Beside a robot's boom hangs a reel of light cable that turns on a shoulder screw, 10 mm in diameter with an M8 thread 13 mm long. Design the post that the screw goes into. It stands in a 4 mm aluminium plate, whose hole can be cut to suit, starting flush with the plate's back; its outer end, 26 mm from there, is the seat for the screw's shoulder and for a nylon friction washer of 10.5 by 20 mm. Should the cable snag, allow for 100 N across the screw, 12 mm beyond that seat. Outdoor use, 30 a year.

Round bar, 16 mm in diameter, gives the end face what it needs: a ring for the 10 mm shoulder to tighten on, more outside it for the washer, and 4 mm of metal round the M8 thread. It is turned from 6061-T6, which welds to the plate, and faced to 26 mm, because the reel runs true only if the seat is square to the axis.

The thread is 16 mm deep, so the screw's 13 mm goes home on its shoulder and not on the bottom of the hole. The drilled hole ends about 6 mm from the back, which leaves the post solid where it comes out of the plate.

There a snagged cable has a lever of 22 + 12 = 34 mm: 3.4 N m on 402 mm³, or 8.5 MPa.

The part in CadQuery (millimetres):

```python
"""Reel post."""

import cadquery as cq

BOOM_RAIL = 35
BOOM_RAIL_Y = 102.5
BOOM_Y = BOOM_RAIL_Y + BOOM_RAIL / 2
REEL_Y = 148
DRAG_T = 2
PITCH = {3: 0.5, 4: 0.7, 5: 0.8, 6: 1, 8: 1.25, 10: 1.5, 12: 1.75, 16: 2}


def tapped(body, size, depth):
    """Blind thread from the top face, drilled three pitches deeper."""
    return (
        body.faces(">Z").workplane().hole(size, depth)
        .faces(">Z").workplane().hole(round(size - PITCH[size], 1), depth + 3 * PITCH[size])
    )


length = REEL_Y - DRAG_T - BOOM_Y
post = cq.Workplane("XY").circle(16 / 2).extrude(length)
post = tapped(post, 8, 16)

result = post
```
